- The last link of a robot arm: it carries the tool and houses a small circuit board.
- Datum: the seam with the last joint, z = 0. The tool face must lie at z = −33.9.
- Joint side: the joint's spigot is 71.28 mm across and 6.2 mm long, on a 75 mm body. It seats on its end, at z = −6, and its shoulder stays 0.2 mm clear of the seam. Eight M3 screws on a 62 mm circle, at 36° spacing with 0° and 180° empty, reach 6 mm past the spigot's end. A radial M3 alignment screw passes at 0°, z = −3.2.
- Tool side: ISO 9409-1-50-4-M6, with 63 mm spigot, 31.5 mm recess, four M6 on a 50 mm circle and a 6 mm dowel.
- Board: 53 mm across, 1.6 mm thick, three M2 screws on a 46 mm circle at 90°, 180° and 270°; 3 mm free beneath.
- An 8-pole M8 × 0.5 socket faces sideways, with room for its leads above the board.
- Load: 5 kg tool, 28 N m peak. IP54.
- 1,500 a year.

Two fixed interfaces and a board have to share 33.9 mm of length. I turn the part from 6061-T6 bar, then drill and tap it from three sides.

From the joint side a 71.4 mm recess, 6 mm deep, takes the spigot, which bears on its floor, and a 54 mm room runs on to a ledge at z = −19 for the board. Inside the ledge a 38 mm pocket gives 3.5 mm under the board. The ISO recess comes up from the tool side to z = −27.4, which leaves a closed floor of 4.9 mm.

The M6 threads are 8 mm deep and their drill ends 4.4 mm short of the ledge, so they stay blind and sealed.

The M8 socket goes at 0°, z = −12.2, where the screw circle has an empty place; a socket under a screw would cut its thread. It stands on a milled flat, 1 mm deep, and its hole passes 1.2 mm above the board.

CAD program (FreeCAD, mm):

```python
"""Tool flange."""

import math

import FreeCAD as App
import Part
from FreeCAD import Vector

TOOL_REACH = 82.3
PITCH = {2: 0.4, 3: 0.5, 4: 0.7, 6: 1, 8: 1.25}  # ISO 261 coarse threads
CLEAR = {2: 2.4, 3: 3.4, 4: 4.5, 6: 6.6, 8: 8.5}  # clearance holes
LEAD_IN = 0.5  # chamfer of bores and spigots
EDGE = 0.3  # broken edge
SLIP = 0.04
RECESS = 6
ALIGN_Z, ALIGN_SPOT, ALIGN_FACE = 3.2, 6, 0.3  # alignment screw behind the seam; diameter and depth of its spot face
TOOL_THREAD = 4.2


class Small:
    """The three wrist joints."""

    r, out = 37.5, 48.4  # barrel radius; output seam from the origin
    rim = 2  # bright rim of the output flange
    spigot_r = 35.7  # output flange
    screw, screw_r, screw_places, screw_l = 3, 31, 10, 14  # coupling: the two places in line with the barrel stay empty
    washer_t = 0.5


Small.well_z = Small.rim - Small.washer_t  # the coupling screws' washers lie sunk in the flange, so a spanner has the whole gap
Small.screw_angles = [360 * k / Small.screw_places for k in range(Small.screw_places) if k % (Small.screw_places // 2)]
Small.shank_l = Small.screw_l - Small.washer_t  # below the captive washer
Small.thread_l = Small.shank_l - RECESS - Small.well_z + 1.5 * PITCH[Small.screw] + 0.1
TOOL_L = TOOL_REACH - Small.out
ISO_SPIGOT_D, ISO_SPIGOT_H, ISO_RECESS_D, ISO_RECESS_H = 63, 6.5, 31.5, 6.5  # ISO 9409-1-50-4-M6
ISO_R, ISO_THREAD_L, ISO_DOWEL_D, ISO_DOWEL_DEEP = 25, 8, 6, 6.5
TOOL_ROOM_R, TOOL_LEDGE_R, TOOL_LEDGE_Z, TOOL_FLOOR_Z = 27, 19, -19, -22.5
TOOL_SCREW_R = 23
TOOL_SCREWS = (90, 180, 270)
SOCKET_Z, SOCKET_FLAT, SOCKET_FACE = -12.2, 10, 1  # M8 tool socket, IEC 61076-2-104; width and depth of the flat that it stands on
UP = Vector(0, 0, 1)
DOWN = Vector(0, 0, -1)
OUTWARD = Vector(1, 0, 0)
INWARD = Vector(-1, 0, 0)


def spaced(count, start=0):
    return [start + 360 * k / count for k in range(count)]


def around(r, angles, z=0):
    return [Vector(r * math.cos(math.radians(a)), r * math.sin(math.radians(a)), z) for a in angles]


def chamfered(profile):
    """The corners of a turned profile; a third number at a corner is its chamfer."""
    points = []
    for k, corner in enumerate(profile):
        if len(corner) == 2:
            points.append(corner)
            continue
        for other in (profile[k - 1], profile[(k + 1) % len(profile)]):
            share = corner[2] / math.dist(corner[:2], other[:2])
            points.append(tuple(c + (o - c) * share for c, o in zip(corner[:2], other)))
    return points


def half_section(profile):
    """The face of a profile of (radius, z), to revolve about z."""
    points = [Vector(r, 0, z) for r, z in chamfered(profile)]
    return Part.Face(Part.makePolygon(points + points[:1]))


def drill_depth(d, thread):
    return thread + 2.5 * PITCH[d]


def tapped_hole(d, thread, place, direction=DOWN):
    """The cutters of a blind tapped hole."""
    return [Part.makeCylinder(d / 2, thread, place, direction),
            Part.makeCylinder((d - PITCH[d]) / 2, drill_depth(d, thread), place, direction)]


def coupling_holes(j):
    """The cutters of a coupling's tapped half: screw holes, and the alignment screw's hole."""
    cutters = []
    for place in around(j.screw_r, j.screw_angles, -RECESS):
        cutters += tapped_hole(j.screw, j.thread_l, place)
    spot = Vector(j.r - ALIGN_FACE, 0, -ALIGN_Z)
    cutters.append(Part.makeCylinder(ALIGN_SPOT / 2, 2, spot, OUTWARD))
    cutters.append(Part.makeCylinder(CLEAR[3] / 2, 3, spot, INWARD))
    return cutters


def recess_profile(j, z=0):
    return [(j.r, z, EDGE), (j.spigot_r, z, EDGE), (j.spigot_r, z - RECESS)]


def tool_flange_profile():
    spigot = (ISO_SPIGOT_D - SLIP) / 2
    return [(0, ISO_RECESS_H - TOOL_L), (ISO_RECESS_D / 2, ISO_RECESS_H - TOOL_L), (ISO_RECESS_D / 2, -TOOL_L, LEAD_IN),
            (spigot, -TOOL_L, 1), (spigot, ISO_SPIGOT_H - TOOL_L),
            (Small.r, ISO_SPIGOT_H - TOOL_L, 1.5), *recess_profile(Small), (TOOL_ROOM_R, -RECESS, LEAD_IN), (TOOL_ROOM_R, TOOL_LEDGE_Z),
            (TOOL_LEDGE_R, TOOL_LEDGE_Z, EDGE),
            (TOOL_LEDGE_R, TOOL_FLOOR_Z), (0, TOOL_FLOOR_Z)]


def make_tool_flange():
    flange = half_section(tool_flange_profile()).revolve(Vector(0, 0, 0), UP, 360)
    cutters = coupling_holes(Small)
    for place in around(ISO_R, spaced(4, 45), -TOOL_L):
        cutters += tapped_hole(6, ISO_THREAD_L, place, UP)
    dowel = Vector(ISO_R, 0, -TOOL_L)
    cutters.append(Part.makeCylinder(ISO_DOWEL_D / 2, ISO_DOWEL_DEEP, dowel, UP))
    cutters.append(Part.makeCylinder(ISO_DOWEL_D / 2 - 0.1, ISO_DOWEL_DEEP + 1, dowel, UP))
    for place in around(TOOL_SCREW_R, TOOL_SCREWS, TOOL_LEDGE_Z):
        cutters += tapped_hole(2, TOOL_THREAD, place)
    socket = Vector(Small.r - SOCKET_FACE, 0, SOCKET_Z)
    cutters.append(Part.makeBox(2, Small.r, SOCKET_FLAT, socket - Vector(0, Small.r / 2, SOCKET_FLAT / 2)))
    cutters.append(Part.makeCylinder(4, Small.r - TOOL_ROOM_R + 1, socket, INWARD))  # M8 x 0.5
    for cutter in cutters:
        flange = flange.cut(cutter)
    return flange.removeSplitter()


result = make_tool_flange()
Part.show(result)
```
